- One half of a small universal joint that turns a robot's tool, at up to 24 degrees and 1.4 N m.
- Datum: the joint's centre, pins along y, shaft along +z.
- A cross, 11.6 mm square, sits in the middle. On its pins run flanged bearings: 7 mm outside, 3 mm wide, flange 8.1 × 0.8 outward. Their inner faces are 15.2 mm apart.
- The opposite half, at full angle, reaches up to z = 9.
- Shaft: 5 mm across, its end at z = 13, with a 2 mm cross hole along x at z = 16.8 and a flat 0.5 mm deep on the −y side.
- One of the shafts has a shoulder at z = 22.1 and ends at z = 13.5.
- No play in rotation; dry surroundings.
- 600 a year.

The flanges rest on the outside of the cheeks. That puts the cheeks at 19.6 mm over all, and a 15.4 mm gap clears the cross. Each cheek is then 2.1 mm thick and 11 mm wide. At 1.4 N m it carries about 77 N, which bends it with only 20 MPa, so free-machining stainless 303 is strong enough.

The neck is turned and bored first. The fork is milled from the end, and both bearing seats are reamed in line. The gap's floor lies at z = 11, 2 mm above the opposite half, with 2 mm corner radii.

The neck is 12 mm across and ends at z = 22, just short of the shoulder. Its 5 mm bore has a step at z = 13 that stops the shaft. A 2 mm spring pin carries the torque, about 280 N at each side of the shaft. An M3 set screw on the flat, at z = 18.6, takes up the play.

The model, in FreeCAD:

```python
"""Yoke."""

import FreeCAD as App
import Part
from FreeCAD import Vector

YOKE_W, YOKE_GAP, YOKE_OUT, YOKE_BASE, YOKE_NECK, YOKE_L, YOKE_NECK_D = 11, 15.4, 19.6, 11, 15, 22, 12
CROSS_SEAT_D = 6.99
SPLINE_D, SPLINE_START = 5, 13
YOKE_PIN = (2, 12)
YOKE_PIN_AT = 16.8


def section(points):
    """A closed outline through (r, z) points; a third number chamfers that corner."""
    path = []
    for before, here, after in zip([points[-1], *points], points, [*points[1:], points[0]]):
        at = Vector(here[0], 0, here[1])
        if len(here) > 2:
            path += [at + (Vector(other[0], 0, other[1]) - at).normalize() * here[2] for other in (before, after)]
        else:
            path.append(at)
    return Part.Face(Part.makePolygon([*path, path[0]]))


YOKE_BAR_D, YOKE_SCREW_AT, YOKE_FLATS = 22.5, 18.6, YOKE_NECK + 0.2
# the blank runs on below the rounded ends of the arms
YOKE_BLANK = [(0, -YOKE_W), (YOKE_BAR_D / 2, -YOKE_W), (YOKE_BAR_D / 2, YOKE_NECK, 3.5), (YOKE_NECK_D / 2, YOKE_NECK), (YOKE_NECK_D / 2, YOKE_L, 0.4),
              (SPLINE_D / 2, YOKE_L), (SPLINE_D / 2, SPLINE_START), (SPLINE_D / 2 - 0.25, SPLINE_START), (SPLINE_D / 2 - 0.25, YOKE_BASE - 1), (0, YOKE_BASE - 1)]


def make_yoke():
    """The cross on the origin, its pins along y, the neck toward +z."""
    yoke = section(YOKE_BLANK).revolve(Vector(0, 0, 0), Vector(0, 0, 1), 360)

    r, bar, y = YOKE_W / 2, YOKE_BAR_D / 2, -YOKE_OUT / 2
    arc = Part.Arc(Vector(-r, y, 0), Vector(0, y, -r), Vector(r, y, 0)).toShape()
    sides = Part.makePolygon([Vector(x, y, z) for x, z in [
        (r, 0), (r, YOKE_FLATS), (bar, YOKE_FLATS), (bar, YOKE_L),
        (-bar, YOKE_L), (-bar, YOKE_FLATS), (-r, YOKE_FLATS), (-r, 0)]])
    outline = Part.Face(Part.Wire([arc, *sides.Edges]))
    yoke = yoke.common(outline.extrude(Vector(0, YOKE_OUT, 0)))

    gap = Part.makeBox(2 * YOKE_W, YOKE_GAP, 30, Vector(-YOKE_W, -YOKE_GAP / 2, YOKE_BASE - 30))
    gap = gap.makeFillet(2, [e for e in gap.Edges
                             if abs(e.CenterOfMass.x) < 0.01 and abs(e.CenterOfMass.z - YOKE_BASE) < 0.01])
    yoke = yoke.cut(gap)

    yoke = yoke.cut(Part.makeCylinder(CROSS_SEAT_D / 2, YOKE_OUT, Vector(0, -YOKE_OUT / 2, 0), Vector(0, 1, 0)))
    yoke = yoke.cut(Part.makeCylinder(1.5, YOKE_NECK_D, Vector(0, 0, YOKE_SCREW_AT), Vector(0, -1, 0)))
    # the pin carries the torque; the set screw takes up the play
    yoke = yoke.cut(Part.makeCylinder(YOKE_PIN[0] / 2, YOKE_NECK_D + 1,
                                      Vector(-(YOKE_NECK_D + 1) / 2, 0, YOKE_PIN_AT), Vector(1, 0, 0)))
    return yoke.removeSplitter()


result = make_yoke()
Part.show(result)
```
